This is the outer half of a two-line oil swivel in a grapple that turns endlessly. Datum: the turning axis and the top face of the frame's disc (z = 0).

- The disc is 12 thick with a 112.4 mm hole, and has M6 threads at x = ±58, y = ±24.
- Above it, the slewing ring leaves a 145 mm bore up to z = 39. A deck with a 116 mm bore follows from z = 37.
- The spool inside is 56 mm, with oil galleries 8 wide at z = 14 and 31. Its collar rests on your top face at z = 52.
- Each gallery feeds two hoses, which leave downward through M16 × 1.5 ports.
- Seals are bought: 56 × 63.5 × 3.2 mm. Guide tape is 1.5 × 5.4 mm.

Pressure reaches 250 bar at up to 10 turns a minute. No structural load. 150 a year.

It must hold 250 bar round a turning spool and split two lines into four. I turn it from hollow ductile iron bar, which cuts cleanly in the grooves and holds oil.

The body is 112 mm outside and 79 long, reaching 15 mm below the disc. A flange of 142 × 8 sits on the disc and clears the ring's bore. The hoop stress at the seal grooves is 25 × (56² + 31.75²) / (56² − 31.75²) = 49 MPa, before the ports' effect.

The 56.3 bore leaves 0.15 mm a side. Three seal grooves stand above, between and below the galleries, with a guide groove beyond each end seal, so tape and not iron carries the spool.

Four ports are drilled from below on R41, 90° apart. Cross holes from the side join each to its gallery, and a taper plug shuts their outer ends.

The part in CadQuery (millimetres):

```python
"""Swivel sleeve. Here z = 0 is its lower end, 27 mm below the top face of the frame's disc."""

import math
import cadquery as cq

PIVOT_Z = 545
PLATE = 12
PORT = 16
PORT_PITCH = 1.5
PORT_TAP = 15
PORT_DRILL = 18
PORT_CORE = PORT - PORT_PITCH
DISC_Z = PIVOT_Z + 208
RING_Z = DISC_Z + PLATE
OIL_BORE = 7
SPOOL_D, SLEEVE_BORE, SLEEVE_D, SLEEVE_Z, SLEEVE_L = 56, 56.3, 112, DISC_Z - 15, 79
SLEEVE_FLANGE_D, SLEEVE_FLANGE_T, SLEEVE_FLANGE_Z = 142, 8, RING_Z - SLEEVE_Z
SLEEVE_SCREWS = [(x, y) for x in (-58, 58) for y in (-24, 24)]
SEAL_LEVELS, SEAL_GROOVE = (32, 49.5, 66.5), (SPOOL_D + 7.5, 3.2)  # for rotary seals of PTFE, each pressed on by an O-ring
TAPE_T = 1.5  # of slippers and guide tapes
GUIDE_LEVELS, GUIDE_GROOVE = (24, 73.5), (SPOOL_D + 2 * TAPE_T + 0.06, 5.6)
GALLERIES = (41, 58)
SLEEVE_PORT_R, SLEEVE_PLUG, SLEEVE_PLUG_L, SWIVEL_BORE = 41, 10, 7, 9
SLEEVE_PORTS = [(135, 0), (315, 0), (45, 1), (225, 1)]  # (angle, gallery): 0 shuts the jaws, 1 opens them


def polar(r, angle):
    return r * math.cos(math.radians(angle)), r * math.sin(math.radians(angle))


def turned(points):
    """A turned piece about Z, from the points (diameter, z) of its half section."""
    return cq.Workplane("XZ").polyline([(d / 2, z) for d, z in points]).close().revolve(360, (0, 0, 0), (0, 1, 0))


def barrel(d, start, end, c=1):
    """An outside diameter with a chamfer at each end."""
    return [(d - 2 * c, start), (d, start + c), (d, end - c), (d - 2 * c, end)]


def bore(d, start, end, c=0.5):
    """A bore with a lead-in at each end."""
    return [(d + 2 * c, start), (d, start + c), (d, end - c), (d + 2 * c, end)]


def groove(d, floor, start, width):
    return [(d, start), (floor, start), (floor, start + width), (d, start + width)]


def drilling(plane, *steps):
    """A stepped hole that runs from the plane against its normal; steps are (diameter, depth)."""
    hole = cq.Workplane(plane)
    for d, depth in steps:
        hole = hole.union(cq.Workplane(plane).circle(d / 2).extrude(-depth))
    return hole


SLEEVE_OUTSIDE = [*barrel(SLEEVE_D, 0, SLEEVE_L)[:2], *groove(SLEEVE_D, SLEEVE_FLANGE_D, SLEEVE_FLANGE_Z, SLEEVE_FLANGE_T), *barrel(SLEEVE_D, 0, SLEEVE_L)[2:]]
SLEEVE_INSIDE = bore(SLEEVE_BORE, 0, SLEEVE_L, 1)
SLEEVE_GROOVES = [(floor, z - width / 2, width) for (floor, width), levels in ((SEAL_GROOVE, SEAL_LEVELS), (GUIDE_GROOVE, GUIDE_LEVELS)) for z in levels]

sleeve = turned(SLEEVE_OUTSIDE + SLEEVE_INSIDE[::-1])
for seat in SLEEVE_GROOVES:
    sleeve = sleeve.cut(turned(groove(SLEEVE_BORE - 1, *seat)))

screws = cq.Workplane("XY", origin=(0, 0, SLEEVE_FLANGE_Z)).pushPoints(SLEEVE_SCREWS).circle(6.6 / 2).extrude(SLEEVE_FLANGE_T)
sleeve = sleeve.cut(screws)

for angle, gallery in SLEEVE_PORTS:
    level = GALLERIES[gallery]
    below = cq.Plane(origin=(*polar(SLEEVE_PORT_R, angle), 0), xDir=(1, 0, 0), normal=(0, 0, -1))
    sleeve = sleeve.cut(drilling(below, (PORT, PORT_TAP), (PORT_CORE, PORT_DRILL), (SWIVEL_BORE, level)))
    side = cq.Plane(origin=(*polar(SLEEVE_D / 2, angle), level), xDir=(0, 0, 1), normal=(*polar(1, angle), 0))
    sleeve = sleeve.cut(drilling(side, (SLEEVE_PLUG, SLEEVE_PLUG_L + 2), (SWIVEL_BORE, SLEEVE_D / 2 - SLEEVE_PORT_R), (OIL_BORE, SLEEVE_D / 2)))

result = sleeve
```
